Servo chassis: carries motor, sensor, board and the gear shafts' lower ends. Origin: body's middle, on the standing face; all axes at y=0, in mm.

x=−10.1: bearing 11×3 from z=22.7, loaded 200 N sideways; below it an 11 square sensor, z=16.6–21.2, with a 5 boss and one 1.8 screw. On the same axis a 17.6 wheel turns from z=28.5 up.

x=0.9: bush 5×2 from z=24.0; a 15.4 wheel, lowered in, turns at z=26.0–26.8.

x=9.9: motor 17×20, front at z=23.2, 5 boss, M1.6 holes at y=±6, locating hole at x=15.9. Its 3.8 pinion ends at z=27.3. Above, a 1.5 pin, a slide fit at both ends, starts at z=28.7; its hollow gear, 8.8 inside and 14.8 outside, reaches down to z=27.1 and rides at z=30.8.

Covers meet it at z=7.3 and 27.5. The lower has four props, 1.1×1.3, at x=−14.75 and 3.15, y=±8, which locate it in this part and carry the board. The upper has an 18 bore round the output and side rebates 18 apart, x=−3.6 to 14.8.

Four 1.8 screws pass at (±17.5, ±7.8). Board: z=11–12. Panel opening: 41×20.5. 50,000 yearly.

Every lower seat belongs in one piece, so that the centre distances don't depend on a joint. At this volume that means one injection moulding in PA6-GF30, opened along z.

A 1.3 mm deck at z = 25.8 separates gears from electronics. The bearing's seat is 10.95 mm for a press fit, with a relieved floor that touches only the outer ring. The motor centres in a 5.04 mm hole, and a 1.5 mm pip clocks it for its screws.

The upper pin lies right over the motor pinion, so a tower bridges the pinion and holds the pin in a 1.51 mm hole. The mould's core rises through the motor's hole to form the space beneath. The tower is cut back toward x = 0.9, so the 15.4 mm wheel can drop straight past.

A 17.98 mm spigot and two lips, 0.8 mm high, locate the top cover. Ribs under the deck hold the sensor, and four ledges stop the board from rising.

The part in CadQuery (millimetres):

```python
"""Middle case."""

from math import radians, sqrt, tan
import cadquery as cq

CASE_L = 40.1
CASE_W = 20.1
CASE_R = 1.3
LOWER_SEAM = 7.3
UPPER_SEAM = 27.5
DRAFT, SHORT_DRAFT, EDGE_R = 0.5, 2, 0.2
WALL, INSIDE_R = 1.3, 0.35
LEAN = (UPPER_SEAM - LOWER_SEAM) * tan(radians(DRAFT))
DECK_L = CASE_L - 2 * LEAN
DECK_W = CASE_W - 2 * LEAN
DECK_Z, WELL_W = 25.8, 16  # the deck is the floor of a well below the upper seam
DECK_UNDERSIDE = DECK_Z - WALL
SPIGOT_D = 18
SPIGOT_FIT = 0.02
SPIGOT_WRAP = 4.8
LIP_X, LIP_L, LIP_H, LIP_END_GAP = 5.6, 17.6, 0.8, 0.4
LEAD_IN, LEAD_IN_ANGLE, STAND_OFF = 0.3, 27, 0.1  # STAND_OFF keeps a face clear of one that it must not seat on
SCREW_PITCH = (35, 15.6)
SCREW_HOLE = 2.1
PILOT_D = 1.5
COLUMN_R = 2.1
SCREW_SPOTS = [(i * SCREW_PITCH[0] / 2, j * SCREW_PITCH[1] / 2) for i in (-1, 1) for j in (-1, 1)]


class Gear:
    def __init__(self, module, teeth, shift, addendum=1):
        self.module, self.teeth, self.shift, self.addendum = module, teeth, shift, addendum


MOTOR_PINION, WHEEL_1 = Gear(0.3, 10, 0.4, 0.95), Gear(0.3, 50, -0.4)
PINION_2, WHEEL_3 = Gear(0.35, 10, 0.52, 0.9), Gear(0.35, 41, -0.3)
PINION_3, OUTPUT_WHEEL = Gear(0.5, 10, 0.45, 0.95), Gear(0.5, 34, -0.45)


def tip_d(gear):
    return gear.module * (gear.teeth + 2 * gear.addendum + 2 * gear.shift)


def centres(pinion, wheel):
    return round(pinion.module * ((pinion.teeth + wheel.teeth) / 2 + pinion.shift + wheel.shift), 1)


OUTPUT_X = -10.1
CENTRE_X = OUTPUT_X + centres(PINION_3, OUTPUT_WHEEL)
FAR_X = CENTRE_X + centres(PINION_2, WHEEL_3)
MOTOR_X = CENTRE_X + centres(MOTOR_PINION, WHEEL_1)
FAR_PIN_D = 1.5
FAR_PIN_L = 7.8
PIN_FIT = 0.01
DECK_BUSH_D, DECK_BUSH_L = 5, 2
FAR_BUSH_L, FAR_BUSH_BORE = 2.2, FAR_PIN_D + PIN_FIT
BUSH_PROUD = 0.2
BUSH_PRESS = 0.03
WHEEL_1_T = 0.8
WHEEL_2_T = 1
WHEEL_3_T = 1.9
GEAR_3_L = 5.8
HAT_TOP_T = 1.2
GEAR_GAP, END_PLAY = 0.3, 0.2
GEAR_1_L = WHEEL_1_T + WHEEL_2_T + 2 * GEAR_GAP
GEAR_1_Z = DECK_Z + BUSH_PROUD
GEAR_3_Z = GEAR_1_Z + GEAR_1_L
TRAIN_TOP = GEAR_3_Z + GEAR_3_L
UNDER_WHEEL_3 = TRAIN_TOP - WHEEL_3_T - GEAR_GAP  # the top of gear 2's hat, and of the output wheel
TOWER_TOP = UNDER_WHEEL_3 - HAT_TOP_T
LOWER_BUSH_Z, UPPER_BUSH_Z = GEAR_1_Z - DECK_BUSH_L, TRAIN_TOP + END_PLAY
FAR_PIN_Z = UPPER_BUSH_Z + FAR_BUSH_L - STAND_OFF - FAR_PIN_L
LOWER_BEARING_D, LOWER_BEARING_W = 11, 3
PLASTIC_PRESS, INNER_RING_ROOM, RELIEF_H = 0.05, 1.9, 0.2  # the outer rings are pressed onto shoulders that clear the inner ones
OUTPUT_Z = DECK_Z - STAND_OFF - LOWER_BEARING_W
BEARING_FLOOR, BUSH_SEAT_HOLE = 1.5, 3.6
TOWER_D, TOWER_CAP_D, TOWER_THRUST_D, TOWER_H, WINDOW_H = 7.2, 4.5, 3, 3, 1.8
MOTOR_SEAT_D, MOTOR_PILOT_D = 7.6, 5.04
MOTOR_SCREW_PAD_D, MOTOR_SCREW_HOLE, MOTOR_SCREW_SINK_D, MOTOR_SCREW_SINK = 5.4, 1.8, 3.6, 0.4
MOTOR_PIP_D, MOTOR_PIP_H = 1.5, 1  # clocks the motor for its screws
RIB_T, CRADLE_X, LEDGE_L, LEDGE_W = 1.2, 3.8, 1.3, 1.3
POT_RIB_H, POT_FIT, POT_PILOT_D, POT_BOSS_D, POT_CLAMP_GAP = 3.5, 0.1, 5.04, 3.8, 0.25
MOTOR_Z = 23.2
MOTOR_SCREW_PITCH = 12
MOTOR_SCREW_SPOTS = [(MOTOR_X, side * MOTOR_SCREW_PITCH / 2) for side in (-1, 1)]
POT_W = 11
POT_H = 4.6
POT_Z = OUTPUT_Z - BEARING_FLOOR
POT_SCREW_X = OUTPUT_X + POT_W / 2 + POT_FIT + POT_BOSS_D / 2
BOARD_Z = 11
BOARD_T = 1
BOARD_PLAY = 0.2
COLUMN_X = SCREW_PITCH[0] / 2 - COLUMN_R
ROOM_L, ROOM_W = CASE_L - 2 * WALL, CASE_W - 2 * WALL


def drafted(outline, base, end, angle=DRAFT, edge=0):
    """The outline, drawn from height base to height end, up or down. It narrows by the draft angle; edge rounds its far rim."""
    prism = outline.extrude(abs(end - base), taper=angle)
    if edge:
        prism = prism.faces(">Z").edges().fillet(edge)
    if end < base:
        prism = prism.mirror("XY")
    return prism.translate((0, 0, base))


def discs(d, spots, base, end, angle=DRAFT, edge=0):
    """Round pegs or holes from height base to height end, up or down, drafted and rounded in the same way."""
    height, way = abs(end - base), cq.Vector(0, 0, end - base)
    if angle:
        disc = cq.Solid.makeCone(d / 2, d / 2 - height * tan(radians(angle)), height, dir=way)
    else:
        disc = cq.Solid.makeCylinder(d / 2, height, dir=way)
    if edge:
        disc = cq.Workplane(obj=disc).faces(">Z" if end > base else "<Z").edges().fillet(edge).val()
    return cq.Workplane(origin=(0, 0, base)).pushPoints(spots).eachpoint(lambda loc: disc.moved(loc), True)


def bars(length, width, *spots):
    return cq.Workplane().pushPoints(spots).rect(length, width)


def mouths(d, z, way, *spots):
    """Lead-in chamfers for holes that open at height z and run on upward (way = 1) or downward (-1)."""
    return discs(d + LEAD_IN, spots, z, z + way * LEAD_IN * 1.5, LEAD_IN_ANGLE)


def motor_hole():
    """Centres the motor's boss, and runs on into the tower as the room for its pinion."""
    window = cq.Solid.makeCone(MOTOR_PILOT_D / 2, TOWER_CAP_D / 2, WINDOW_H, pnt=cq.Vector(MOTOR_X, 0, DECK_Z))
    return discs(MOTOR_PILOT_D, [(MOTOR_X, 0)], MOTOR_Z, DECK_Z, 0).union(cq.Workplane(obj=window))


def room_outline():
    """The inside at the lower seam: round at the motor, with a screw column in each corner of the other end."""
    x, y = SCREW_PITCH[0] / 2, SCREW_PITCH[1] / 2
    k = COLUMN_R * sqrt(0.5)
    return (
        cq.Workplane()
        .moveTo(MOTOR_X, -ROOM_W / 2)
        .threePointArc((MOTOR_X + ROOM_W / 2, 0), (MOTOR_X, ROOM_W / 2))
        .lineTo(-COLUMN_X, ROOM_W / 2)
        .lineTo(-COLUMN_X, y)
        .threePointArc((-x + k, y - k), (-x, y - COLUMN_R))
        .lineTo(-ROOM_L / 2, y - COLUMN_R)
        .lineTo(-ROOM_L / 2, -y + COLUMN_R)
        .lineTo(-x, -y + COLUMN_R)
        .threePointArc((-x + k, -y + k), (-COLUMN_X, -y))
        .lineTo(-COLUMN_X, -ROOM_W / 2)
        .close()
    )


def tower():
    """Bridges the motor pinion and carries the far pin. It is cut back so that gear 1 drops straight past it; both meshes press the pin away from that side."""
    centre, motor = (CENTRE_X, 0), (MOTOR_X, 0)
    return (
        discs(TOWER_D, [motor], DECK_Z, DECK_Z + TOWER_H, SHORT_DRAFT, LEAD_IN)
        .cut(discs(tip_d(WHEEL_1) + 2 * GEAR_GAP, [centre], DECK_Z + TOWER_H, DECK_Z))
        .union(discs(TOWER_CAP_D, [motor], DECK_Z + WINDOW_H, TOWER_TOP - BUSH_PROUD, 1))
        .union(discs(TOWER_THRUST_D, [(FAR_X, 0)], TOWER_TOP - BUSH_PROUD, TOWER_TOP, SHORT_DRAFT))
        .cut(discs(tip_d(WHEEL_1) + 2 * STAND_OFF, [centre], TOWER_TOP, DECK_Z))
    )


output, centre, motor, pip = (OUTPUT_X, 0), (CENTRE_X, 0), (MOTOR_X, 0), (MOTOR_X + MOTOR_SCREW_PITCH / 2, 0)
ledge_z, pot_back, lip_top = BOARD_Z + BOARD_T + BOARD_PLAY, POT_Z - POT_H, UPPER_SEAM + LIP_H

# The cradle's ribs thicken toward the deck, as the room narrows
growth = (DECK_UNDERSIDE - LOWER_SEAM) * tan(radians(DRAFT))
cradle = [(CRADLE_X + (RIB_T - LEAN) / 2, side * ROOM_W / 2) for side in (-1, 1)]
room = (
    drafted(room_outline(), LOWER_SEAM, DECK_UNDERSIDE)
    .cut(drafted(bars(RIB_T - LEAN + 2 * growth, 2 * LEDGE_W + 2 * growth, *cradle), DECK_UNDERSIDE, LOWER_SEAM))
    .faces(">Z")
    .edges()
    .fillet(INSIDE_R)
)
spigot = (
    discs(SPIGOT_D - SPIGOT_FIT, [output], UPPER_SEAM, lip_top)
    .intersect(drafted(bars(CASE_L, CASE_W, (OUTPUT_X + SPIGOT_WRAP - CASE_L / 2, 0)), UPPER_SEAM, lip_top))
    .faces(">Z")
    .edges()
    .fillet(LEAD_IN)
)
well = cq.Workplane().pushPoints([((OUTPUT_X + FAR_X) / 2, 0)]).slot2D(FAR_X - OUTPUT_X + WELL_W, WELL_W)

reach = POT_W / 2 + POT_FIT - STAND_OFF / 2
side_rib, end_rib = DECK_W / 2 - WALL / 2 - reach, DECK_L / 2 - WALL / 2 + OUTPUT_X - reach
side_ribs = [(OUTPUT_X + i * POT_W / 4, j * (reach + side_rib / 2)) for i in (-1, 1) for j in (-1, 1)]
ledges = [(x, side * (ROOM_W / 2 - LEDGE_W / 2 + LEAN)) for x in (-COLUMN_X + LEDGE_L / 2 - LEAN, CRADLE_X - LEDGE_L / 2 + LEAN) for side in (-1, 1)]

case = drafted(cq.Workplane().placeSketch(cq.Sketch().rect(CASE_L, CASE_W).vertices().fillet(CASE_R)), LOWER_SEAM, UPPER_SEAM)
# Room for motor, potentiometer and board
case = case.cut(room)
# Above the deck: spigot and lips, the gears' well and the tower
case = (
    case.union(spigot)
    .union(drafted(bars(LIP_L, SPIGOT_D - SPIGOT_FIT, (LIP_X, 0)), UPPER_SEAM, lip_top, edge=LEAD_IN))
    .cut(drafted(well, lip_top, DECK_Z, edge=EDGE_R))
    .cut(drafted(bars(LIP_L + 2 * LIP_END_GAP, WELL_W - STAND_OFF, (LIP_X, 0)), lip_top, UPPER_SEAM))
    .union(tower())
)
# Under the deck: the motor's seat and pip, the bosses of bush and bearing, the potentiometer's ribs and boss, the board's ledges
case = (
    case.union(discs(MOTOR_SEAT_D, [motor], DECK_UNDERSIDE, MOTOR_Z, SHORT_DRAFT))
    .union(discs(MOTOR_SCREW_PAD_D, [*MOTOR_SCREW_SPOTS, pip], DECK_UNDERSIDE, MOTOR_Z, 0))
    .union(discs(MOTOR_PIP_D, [pip], MOTOR_Z, MOTOR_Z - MOTOR_PIP_H, SHORT_DRAFT, LEAD_IN))
    .union(discs(DECK_BUSH_D + 2 * WALL, [centre], DECK_UNDERSIDE, MOTOR_Z, SHORT_DRAFT))
    .union(discs(LOWER_BEARING_D + 2 * WALL, [output], DECK_UNDERSIDE, POT_Z, 1))
    .union(discs(POT_BOSS_D, [(POT_SCREW_X, 0)], DECK_UNDERSIDE, pot_back + POT_CLAMP_GAP))
    .union(drafted(bars(RIB_T, side_rib, *side_ribs), DECK_UNDERSIDE, POT_Z - POT_RIB_H, 1))
    .union(drafted(bars(end_rib, RIB_T, (OUTPUT_X - reach - end_rib / 2, 0)), DECK_UNDERSIDE, POT_Z - POT_RIB_H, 1))
    .union(drafted(bars(LEDGE_L + 2 * LEAN, LEDGE_W + 2 * (LEAN + STAND_OFF), *ledges), DECK_UNDERSIDE, ledge_z))
)
# Seats and holes
case = (
    case.cut(motor_hole())
    .cut(discs(LOWER_BEARING_D - PLASTIC_PRESS, [output], OUTPUT_Z, DECK_Z, 0))
    .cut(discs(LOWER_BEARING_D - INNER_RING_ROOM, [output], OUTPUT_Z, OUTPUT_Z - RELIEF_H, 0))
    .cut(discs(POT_PILOT_D, [output], POT_Z, OUTPUT_Z, 0))
    .cut(discs(DECK_BUSH_D - BUSH_PRESS, [centre], LOWER_BUSH_Z, DECK_Z, 0))
    .cut(discs(BUSH_SEAT_HOLE, [centre], MOTOR_Z, LOWER_BUSH_Z, 0))
    .cut(discs(FAR_BUSH_BORE, [(FAR_X, 0)], FAR_PIN_Z, TOWER_TOP, 0))
    .cut(discs(MOTOR_SCREW_HOLE, MOTOR_SCREW_SPOTS, MOTOR_Z, DECK_Z, 0))
    .cut(discs(MOTOR_SCREW_SINK_D, MOTOR_SCREW_SPOTS, DECK_Z + EDGE_R, DECK_Z - MOTOR_SCREW_SINK, SHORT_DRAFT))
    .cut(discs(PILOT_D, [(POT_SCREW_X, 0)], pot_back, OUTPUT_Z, 0))
    .cut(discs(SCREW_HOLE + 2 * LEAN, SCREW_SPOTS, LOWER_SEAM, UPPER_SEAM))
    .cut(mouths(LOWER_BEARING_D - PLASTIC_PRESS, DECK_Z, -1, output))
    .cut(mouths(POT_PILOT_D, POT_Z, 1, output))
    .cut(mouths(DECK_BUSH_D - BUSH_PRESS, DECK_Z, -1, centre))
    .cut(mouths(FAR_BUSH_BORE, TOWER_TOP, -1, (FAR_X, 0)))
    .cut(mouths(MOTOR_PILOT_D, MOTOR_Z, 1, motor))
)

result = case
```
